On a machine track a cable chain, 200 mm wide and 80 mm high, rolls out along the floor and back, and this part carries and guides its lower run within the frame; past the frame's left end, where the run reaches out by up to 680 mm, its links lock straight and it carries itself. Measured from the left end of the frame, where the part must end flush, it rests on, and is welded to, a 12 mm end plate at 0 and supports 60 mm wide centred at 385, 760 and 1,135 mm; the chain's fixed end bracket is 90 mm long, centred over the last support, and two M6 screws 120 mm apart pass through it into that support. Chain and lines weigh under 400 N in all, people reach over the edges when laying cables, and 20 are wanted a year for use indoors.

The chain needs a flat floor and something to stop it wandering sideways. A channel folded from 3 mm S235 gives both from one laser-cut blank with two bends.

It is 222 mm wide outside and 216 inside, which leaves 8 mm on each side of the chain. The sides are 50 mm high: enough to guide an 80 mm chain, and low enough for cables to be laid in from above. They also stiffen the sheet between supports 375 mm apart.

The length is 1,240 mm, from the frame's end to 105 mm past the screws, so the whole end bracket lies on the tray. The two 6.6 mm holes let its screws reach the support below and clamp the sheet between. The rims and ends are dressed by 0.3 mm for the hands that reach over them.

The part in CadQuery (millimetres):

```python
"""Chain tray."""

import cadquery as cq


def row(count, pitch, middle=0):
    return [middle + (k - (count - 1) / 2) * pitch for k in range(count)]


def grid(xs, ys):
    return [(x, y) for x in xs for y in ys]


CLEAR = {4: 4.5, 5: 5.5, 6: 6.6, 8: 9, 10: 11, 12: 13.5, 16: 17.5, 20: 22}  # ISO 273, medium
SHEET_T, SHEET_R = 3, 4  # the sheet's thickness and inside bend radius
EDGE_BREAK = 0.3  # long cut edges that a hand meets are dressed before painting
TRACK_L = 4400
TRACK_MID = 225
CHAIN_END_L = 90
CHAIN_FIXED_X = -795
CHAIN_SCREW_Y = 60
SUPPORT_PITCH = 375
SUPPORT_XS = row(3, SUPPORT_PITCH, CHAIN_FIXED_X - CHAIN_END_L / 2 - SUPPORT_PITCH)
TRAY_W, TRAY_H = 222, 50
TRAY_X = TRACK_MID - TRACK_L / 2  # it ends flush on the frame's end plate
TRAY_L = CHAIN_FIXED_X + 60 - TRAY_X
TRAY_SECTION = [(-TRAY_W / 2, TRAY_H), (-TRAY_W / 2, 0), (TRAY_W / 2, 0), (TRAY_W / 2, TRAY_H)]
TRAY_HOLES = grid((SUPPORT_XS[-1] - TRAY_X,), (-CHAIN_SCREW_Y, CHAIN_SCREW_Y))

inside = TRAY_W / 2 - SHEET_T
inner_section = [(inside, TRAY_H), (inside, SHEET_T), (-inside, SHEET_T), (-inside, TRAY_H)]

# The folded sheet, with its inner and outer bend radii
tray = (
    cq.Workplane("YZ")
    .polyline(TRAY_SECTION + inner_section)
    .close()
    .extrude(TRAY_L)
    .edges("|X")
    .filter(lambda edge: abs(edge.Center().z - SHEET_T) < 0.001)
    .fillet(SHEET_R)
    .edges("|X and <Z")
    .fillet(SHEET_R + SHEET_T)
)

# Dresses both skins of the folded sheet, at its two ends and along its two rims
tray = (
    tray.faces("<X or >X or >Z")
    .edges()
    .filter(lambda edge: abs(edge.Length() - SHEET_T) > 0.001)
    .chamfer(EDGE_BREAK)
)

screw_holes = cq.Workplane("XY").pushPoints(TRAY_HOLES).circle(CLEAR[6] / 2).extrude(TRAY_H, both=True)

result = tray.cut(screw_holes)
```
